A small roller in a robot wheel turns on this pin. Measure along the pin from the roller's middle.

The roller's nylon core has a 2.2 mm bore, parallel over the middle 15 mm. Plastic lobes begin at −13.55 and +13.55. The far lobe has a blind hole, 2.05 mm across, that runs to +17.55 and ends in a drill cone. The near lobe has a 2.05 mm through hole, open to a funnel at about −19. The pin goes in from there, through lobe and roller, and must then stay put for the life of the wheel without glue or a clip. It must not stick out of the funnel.

The roller can load it with 20 N across its middle, and more in a knock. Rooms are dry, but hands are not. We use 72,000 a year.

At 72,000 a year the pin is cut from wire and formed by cold heading, with no turning.

It is 2 mm across, so it slides into the far hole and lets the roller turn. Supported at the lobes, 20 N over 15 mm bends it with about 98 N·mm, or 125 MPa. Soft wire would carry that but bend in a knock, so the boron steel is hardened to bolt grade 10.9. Zinc plating keeps off rust.

The last end to enter is upset and given a straight knurl, 2.08 mm in mean diameter and 2.23 over its crests. That bites into the 2.05 mm hole of the near lobe and holds the pin. The knurl is 4.5 mm long and stops 0.9 mm short of the roller's side, so it cannot reach the core. At 36.7 mm long, the pin stops on the drill cone with its tail just at the funnel. Both ends have 0.3 mm chamfers.

CAD program (CadQuery, mm):

```python
"""Roller pin. Its knurled end stands on z = 0, and is drawn at the knurl's mean diameter."""

import cadquery as cq

LEAD_IN = 0.3
PIN_D, PIN_L = 2, 36.7
KNURL_D, KNURL_L = 2.08, 4.5  # mean diameter and length, on the pin's inner end, which enters last

pin = (
    cq.Workplane("XZ")
    .polyline([
        (0, 0),
        (KNURL_D / 2, 0),
        (KNURL_D / 2, KNURL_L),
        (PIN_D / 2, KNURL_L + LEAD_IN),
        (PIN_D / 2, PIN_L),
        (0, PIN_L),
    ])
    .close()
    .revolve(360, (0, 0, 0), (0, 1, 0))
    .faces("<Z or >Z")
    .edges("%CIRCLE")
    .chamfer(LEAD_IN)
)

result = pin
```
